- Closes the underside of a cabinet's electrical base and comes off for service.
- Datum: centre of the frame, which is 310 mm wide (x) and 370 mm deep (y). Its bars are 20 mm wide, and the plate lies against them from below.
- M3 threads in the bars at x ±90, y ±174 and at x ±144, y ±90.
- Rubber feet, 19 mm square and 6 mm high, stick to the frame at x ±145, y ±175. The plate and its screw heads (1.65 mm) must stay clear of the bench.
- Carries a solid-state relay: 90 g, foot 45 x 58 mm, two M4 fixings 47.6 mm apart. It gives off about 1 W on average and 4 W at full power, and has no heat sink of its own.
- Must be earthed through an M4 ring terminal.
- 600 a year.

The relay decides the material: the plate is also its heat sink, so it is aluminium, 5052 in 1.5 mm. With the 1.65 mm screw heads it still stands 2.85 mm above the bench.

The outline is 298 x 358 mm, 6 mm inside the frame all round, with a 15 mm square notch at each corner. The notches leave 1.5 mm to the feet, so the plate comes off without disturbing them.

Eight 4 mm holes match the threads in the bars. They are loose for M3, which absorbs the tolerance of a frame built from several pieces. Two 4 mm holes at x 60, y ±23.8 take clinched M4 studs for the relay, and another at x −40, y 60 takes the earth stud. Studs leave the underside flush and let the relay be nutted on from inside.

It is a flat laser-cut blank with 2 mm corner radii, powder coated and with no folds. The coat insulates, so the studs are clinched in before coating and their threads masked, together with a 12 mm circle round the earth stud on the inside: the ring terminal must lie on bare aluminium.

The model, in CadQuery:

```python
"""Bottom plate."""

import cadquery as cq

WIDTH = 310
DEPTH = 370
TUBE = 20
CLEAR_W, CLEAR_D = WIDTH - 2 * TUBE, DEPTH - 2 * TUBE
SHEET = 1.5
PLATE_INSET, PLATE_SCREW_IN, PLATE_SCREWS = 6, 11, 180  # service plate
M3_LOOSE = 4
STUD_D = 4
RELAY_AT = (60, 0)
RELAY_HOLES = 47.6
PLATE_EARTH = (-40, 60)
SIDES = (-1, 1)


def grid(w, h):
    return [(sx * w / 2, sy * h / 2) for sy in SIDES for sx in SIDES]


RELAY_STUDS = [(RELAY_AT[0], RELAY_AT[1] + s * RELAY_HOLES / 2) for s in SIDES]
PLATE_HOLES = grid(PLATE_SCREWS, DEPTH - 2 * PLATE_SCREW_IN) + grid(WIDTH - 2 * PLATE_SCREW_IN, PLATE_SCREWS)

plate = (
    cq.Workplane("XY")
    .rect(WIDTH - 2 * PLATE_INSET, CLEAR_D - 2)
    .extrude(SHEET)
    .union(cq.Workplane("XY").rect(CLEAR_W - 2, DEPTH - 2 * PLATE_INSET).extrude(SHEET))
    .edges("|Z")
    .fillet(2)
)
plate = (
    plate.faces(">Z")
    .workplane(origin=(0, 0, SHEET))
    .pushPoints(PLATE_HOLES)
    .hole(M3_LOOSE)
)
plate = (
    plate.faces(">Z")
    .workplane(origin=(0, 0, SHEET))
    .pushPoints([PLATE_EARTH, *RELAY_STUDS])
    .hole(STUD_D)
)

result = plate
```
